In a screw-driven carriage, this piece joins the bronze nut to the two side plates and passes on up to 700 N along the screw. Measured from the screw's axis, the plates' inner faces are at ±52.5 mm, and two M5 screws come in through each plate, 12 mm below and 13 mm above the axis. The nut has a body 25 mm in diameter and 18 mm long behind a 42 mm flange, with four 4.5 mm holes on a 24 mm square. A felt ring, 26 mm outside, 16 mm inside and 4 mm thick, must sit behind the nut and oil the 16 mm screw. Frame bars pass 25 mm below the axis. The yearly need is 400.

The nut pushes in the middle and the plates resist at the ends, so the block is a short beam. Milled from 6061-T6, it is 105 × 40 × 24 mm. At its weakest section, across the nut's bore, 14 mm of height remains. The stress there is 350 N × 52.5 mm / 1,344 mm³ = 14 MPa, so the size comes from the screws and not from strength.

The 24 mm thickness holds a 26 mm pocket, 22 mm deep: 18 for the nut and 4 for the felt. A 2 mm lip with a 19 mm hole keeps the felt in and clears the screw. The pocket leaves the nut 0.5 mm of room all round, and its 4.5 mm holes leave the four M4 screws 0.25 mm, so it can centre itself on the lead screw by that much before they are tightened.

The side threads are 13 mm deep in M5, because aluminium needs more engagement than steel. The 40 mm height leaves 5 mm above the frame bars.

The model, in CadQuery:

```python
"""Nut block."""

import cadquery as cq

SIDES = (-1, 1)
POST_Y = 55
SCREW_Z = 36
POST_T = 5
BLOCK_T = 24
BLOCK_H = 40
BLOCK_BORE = 26
BLOCK_LIP = 19
BLOCK_SCREW_Z = (24, 49)
BLOCK_TAP = (13, 17)
NUT_L = 18
NUT_PITCH = 24
NUT_TAP = 12
FELT_T = 4

half = POST_Y - POST_T / 2
block = (
    cq.Workplane("XY")
    .rect(2 * half, BLOCK_H)
    .extrude(-BLOCK_T)
    .faces(">Z")
    .workplane(origin=(0, 0, 0))
    .cboreHole(BLOCK_LIP, BLOCK_BORE, NUT_L + FELT_T)
    .faces(">Z")
    .edges("%CIRCLE")
    .chamfer(0.4)
    .faces(">Z")
    .workplane(origin=(0, 0, 0))
    .rarray(NUT_PITCH, NUT_PITCH, 2, 2)
    .cboreHole(2 * 1.65, 2 * 2, NUT_TAP)
)

screws = [(z - SCREW_Z, 0) for z in BLOCK_SCREW_Z]
for side in SIDES:
    end = cq.Workplane("YZ", origin=(side * half, 0, -BLOCK_T / 2))
    for radius, depth in zip((2.5, 2.1), BLOCK_TAP):
        block = block.cut(end.pushPoints(screws).circle(radius).extrude(-side * depth))

result = block
```
